This is the upright back of a fork carriage, which ties forks, side plates and sensors together. The pallet stands just behind it. Heights are above the floor with the forks down, and x is from the centre plane.

- Each fork hangs on two 20 mm steel heels, at x = 105 to 125 and 255 to 275, which rise to z = 680. Their highly stressed inside corner is relieved up to z = 162, and no joint may reach into it.
- The forks pass through below, x = 95 to 285, up to z = 90.
- Roller-carrying side plates reach from z = 125 to 680 and meet it at x = 183 to 198.
- The lift chains pull on a level 20 mm plate, which meets it between the inner heels at x = -105 to 105, z = 250 to 270. Another 20 mm plate is welded onto its top edge, at z = 680.
- Load: 1,600 kg, 600 mm behind the face.
- A pallet camera at (0, 185) looks through; M6 screws at x = ±60.
- Pallet switches at (±345, 120), 18 mm noses, with M5 screws 32 mm above and below.
- Stay within the pallet's 800 mm width. 400 a year.

A 12 mm plate of S355, laser-cut, joins heels, side plates and chain plate by welds along their rear edges. All the interfaces are outlines and holes, so nothing needs bending, and the camera's and switches' threads get the full 12 mm.

The forks' inside corners decide the lower edge. Across the heels the plate ends at z = 170, 8 mm above the relieved corner, so no weld reaches it. The side plates, too, are welded only from there up; their lowest 45 mm stand free. Between the forks a tongue 150 mm wide goes down to z = 120 and gives metal below the camera's 84 x 40 mm opening.

The pallet switches sit far outside the forks. Two wings reach out to x = ±385 for them, inside the pallet's width, and run from z = 30 to 205. Above them, the plate is 616 mm wide up to z = 285, and 570 mm from there to the top.

A 180 x 280 mm window in the middle, where nothing is attached, saves nearly 5 kg of lifted weight.

The model, in FreeCAD:

```python
"""Face plate, drawn lying flat: x from the centre plane, y is the height above the floor, and z the thickness, from the pallet's side toward the heels."""

import math
import FreeCAD as App
import Part
from FreeCAD import Vector

SIDES = (1, -1)
FACE_T = 12
FACE_LOW = 170
FACE_SILL = (75, 120)
CARRIAGE_TOP, CARRIAGE_HALF, WING_HALF, WING_Z = 680, 285, 385, (30, 205)
CAMERA_Z = 185
EYE_AT = (345, 120)


def shifted(points, dx, dy):
    return [(x + dx, y + dy) for x, y in points]


def mirrored(points):
    """A right half, followed by its left half."""
    return [*points, *((-p[0], *p[1:]) for p in reversed(points) if p[0])]


def outline(points):
    """Lines through (x, y) or (x, y, corner radius)."""
    ends, arcs = [], []
    for k, p in enumerate(points):
        here = Vector(p[0], p[1], 0)
        if len(p) < 3 or not p[2]:
            ends.append((here, here))
            arcs.append(None)
            continue
        a, b = ((Vector(*points[i % len(points)][:2], 0) - here).normalize() for i in (k - 1, k + 1))
        half = a.getAngle(b) / 2
        start = here + a * (p[2] / math.tan(half))
        end = here + b * (p[2] / math.tan(half))
        middle = here + (a + b).normalize() * (p[2] / math.sin(half) - p[2])
        ends.append((start, end))
        arcs.append(Part.Arc(start, middle, end).toShape())
    edges = []
    for arc, a, b in zip(arcs, ends, ends[1:] + ends[:1]):
        if arc:
            edges.append(arc)
        edges.append(Part.LineSegment(a[1], b[0]).toShape())
    return Part.Face(Part.Wire(edges))


def block(x0, x1, y0, y1, z0, z1, r=0):
    face = outline([(x0, y0, r), (x1, y0, r), (x1, y1, r), (x0, y1, r)])
    face.translate(Vector(0, 0, z0))
    return face.extrude(Vector(0, 0, z1 - z0))


def drill(d, points, start=-1, end=FACE_T + 1):
    return [Part.makeCylinder(d / 2, end - start, Vector(x, y, start)) for x, y in points]


low, high = WING_Z
plate = outline(mirrored([(*FACE_SILL, 8), (FACE_SILL[0], FACE_LOW, 8), (CARRIAGE_HALF + 3, FACE_LOW, 8), (CARRIAGE_HALF + 3, low, 5), (WING_HALF, low, 10), (WING_HALF, high, 10), (308, high, 5), (308, 285, 6), (CARRIAGE_HALF, 285, 5),
                          (CARRIAGE_HALF, CARRIAGE_TOP)])).extrude(Vector(0, 0, FACE_T))
openings = [
    block(-90, 90, 320, 600, -1, FACE_T + 1, 30),
    block(-42, 42, CAMERA_Z - 20, CAMERA_Z + 20, -1, FACE_T + 1, 10),
    *drill(6, [(s * 60, CAMERA_Z) for s in SIDES]),
    *drill(18.5, mirrored([EYE_AT])),
    *drill(5, mirrored(shifted([(0, -32), (0, 32)], *EYE_AT))),
]

result = plate.cut(openings)
Part.show(result)
```
